- Front half of the body box of a 100 kg outdoor robot; it closes the front and both sides. 200 a year.
- Datum: ground, centreline, midpoint between the axles; the front is -y. Millimetres.
- The box's outer line runs through (±172, 25), (±172, -262) and (±118, -325), from z = 100 to 414. A rear half meets it at y = 25; floor and top frame lie inside.
- Front axle housings, 66 in diameter, pass through both sides at y = -195, z = 170. Each has four M6 screws on a 92 circle and four on an 85 circle, turned by 45°. An 8 mm plate behind the wall locates and carries them.
- Bumper: four M6 screws from the front, x = ±86, z = 133 and 165.
- Sensor: two M4 screws, x = ±40, z = 139.
- Two 4 mm cables pass at x = 0 and 62, z = 139, in 10 mm grommets.
- Each wheel brings about 250 N and 50 N m.
- Rain and gravel; hands grip the lower edge.

The wall has to close three sides and two cut corners without leaking. Bent from one sheet with four bends, it has no welds at its corners; only the joints to its neighbours remain. I take 5052 aluminium, which bends and welds well, laser-cut so that every opening comes with the outline.

3 mm is enough, because the plate behind takes the axle loads. That plate also locates the housings, so the wall must not: its openings are 68 mm for the 66 mm housings, and its screw holes 7.5 mm for M6.

Three millimetres would give an M6 screw only three turns of thread. The bumper's holes are therefore 8.7 mm and the sensor's 5.4 mm, for self-clinching nuts pressed in from inside. Two 10 mm holes take the grommets.

The lower edges are broken by 0.3 mm for the hands. The sheet is too large to tumble, so this is brushed by hand before the coat.

CAD program (CadQuery, mm):

```python
"""Front wall."""

import cadquery as cq

EDGE_BREAK = 0.3  # on the open cut edges of sheet that is too large for the tumbler; brushed on before the coat
CLINCH = {4: (5.4, 7.9, 2), 5: (6.4, 8.7, 2), 6: (8.7, 11, 4)}  # self-clinching nuts in thin sheet: hole, body and height
NUT_HOLE = {d: size[0] for d, size in CLINCH.items()}
TYRE_D = 340
WHEELBASE = 390
AXLE_Z = TYRE_D / 2
AXLE_YS = (-WHEELBASE / 2, WHEELBASE / 2)
HOUSING_D = 66
HOUSING_PCD = 92
REDUCER_PCD = 85
WALL = 3
BOX_HALF, BOX_Z0, BOX_Z1, BOX_SEAM_Y = 172, 100, 414, 25
BOX_FRONT, BOX_FRONT_HALF, BOX_FRONT_CORNER = -325, 118, -262
BUMPER_BOLTS, BUMPER_LEAD_Z = [(x, z) for x in (-86, 86) for z in (133, 165)], 139
GROUND_SENSOR = (70, 32, 30)
EDGE_LEAD_X = 62
FRONT_LEADS = [(0, BUMPER_LEAD_Z), (EDGE_LEAD_X, BUMPER_LEAD_Z)]
EAR = 10
GROUND_SENSOR_SCREWS = [(s * (GROUND_SENSOR[0] + EAR) / 2, BUMPER_LEAD_Z) for s in (1, -1)]

# bent sheet with an inside radius of WALL
wall = (
    cq.Workplane("XY", origin=(0, 0, BOX_Z0))
    .polyline([
        (-BOX_HALF, BOX_SEAM_Y),
        (-BOX_HALF, BOX_FRONT_CORNER),
        (-BOX_FRONT_HALF, BOX_FRONT),
        (BOX_FRONT_HALF, BOX_FRONT),
        (BOX_HALF, BOX_FRONT_CORNER),
        (BOX_HALF, BOX_SEAM_Y),
    ])
    .close()
    .extrude(BOX_Z1 - BOX_Z0)
    .edges("|Z and (not >Y)")
    .fillet(2 * WALL)
    .faces(">Y or >Z or <Z")
    .shell(-WALL)
)

# The housing's spigot and screws in both side walls; oversize, as the doubler places the housing.
axle_holes = (
    cq.Workplane("YZ", origin=(0, AXLE_YS[0], AXLE_Z))
    .circle((HOUSING_D + 2) / 2)
    .polarArray(HOUSING_PCD / 2, 0, 360, 4)
    .circle(7.5 / 2)
    .polarArray(REDUCER_PCD / 2, 45, 360, 4)
    .circle(7.5 / 2)
    .extrude(BOX_HALF, both=True)
)

front_holes = (
    cq.Workplane("XZ", origin=(0, BOX_FRONT, 0))
    .pushPoints(BUMPER_BOLTS)
    .circle(NUT_HOLE[6] / 2)
    .pushPoints(GROUND_SENSOR_SCREWS)
    .circle(NUT_HOLE[4] / 2)
    .pushPoints(FRONT_LEADS)  # leads of the ground sensor and the safety edge
    .circle(10 / 2)
    .extrude(-WALL)
)

wall = wall.cut(axle_holes).cut(front_holes)

# both skins along the wall's foot
result = wall.edges("<Z").edges("not >Y").chamfer(EDGE_BREAK)
```
